Inside a small running wheel, two ball bearings must be clamped by the axle bolt without any load passing through their balls.

- Bearings: 6 × 13 × 5 mm, inner rings about 8.2 mm across outside, their bores chamfered by 0.15 mm. Their facing sides must stand 20 mm apart.
- An M4 bolt passes through the middle and clamps the stack with up to 600 N.
- Between the bearings the wheel's bore narrows to 8 mm. The wheel turns; this part stands still with the bolt.
- Bushes of 5.98 mm enter the bearings from outside, 4.5 mm deep.
- Dry indoor use, two pieces a year.

The clamp has to run from one inner ring to the other, so this is a plain sleeve whose length matters most: 20 mm, faced after parting off. Free-cutting brass turns cleanly, and two pieces come off the bar in minutes.

The outside is 7.5 mm. That lies within the 8.2 mm inner rings, so it cannot rub the outer ones, and it leaves 0.25 mm all round in the wheel's 8 mm waist, which keeps the sleeve centred while the bolt is pushed through. The bore is 4.1 mm, close on the M4 bolt.

Chamfers of 0.3 mm at both ends of the bore and round one outer end remove burrs and guide the bolt. The smaller end face is 6.9 mm across and meets the inner ring only outside its bore's chamfer, which is 6.3 mm across, over about 6 mm², so 600 N presses with some 100 MPa, which half-hard brass carries.

The model, in FreeCAD:

```python
"""Wheel spacer."""

import FreeCAD as App
import Part
from FreeCAD import Vector

EDGE = 0.3  # chamfer on turned ends
WHEEL_HALF = 15
WHEEL_BEARING = (6, 13, 5)
WHEEL_SPACER_D = 7.5
WHEEL_SPACER_L = 2 * (WHEEL_HALF - WHEEL_BEARING[2])
WHEEL_SPACER_OUTSIDE = [(WHEEL_SPACER_D - 2 * EDGE, WHEEL_SPACER_L), (WHEEL_SPACER_D, WHEEL_SPACER_L - EDGE), (WHEEL_SPACER_D, 0)]
BUSH_BORE = 4.1


def bore(d, z0, z1, lead=(0, 0)):
    """A hole along z, with a lead-in chamfer at its lower and upper mouth."""
    return [(d / 2 + lead[0], z0), (d / 2, z0 + lead[0]), (d / 2, z1 - lead[1]), (d / 2 + lead[1], z1)]


def section(*points):
    """Half the section of a round piece: (radius, z)."""
    corners = [Vector(r, 0, z) for r, z in points]
    return Part.Face(Part.makePolygon(corners + corners[:1]))


outside = WHEEL_SPACER_OUTSIDE
inside = BUSH_BORE

length = outside[0][1]
half = section(*[(d / 2, z) for d, z in outside], *bore(inside, 0, length, (EDGE, EDGE)))

result = half.revolve(Vector(0, 0, 0), Vector(0, 0, 1), 360)
Part.show(result)
```
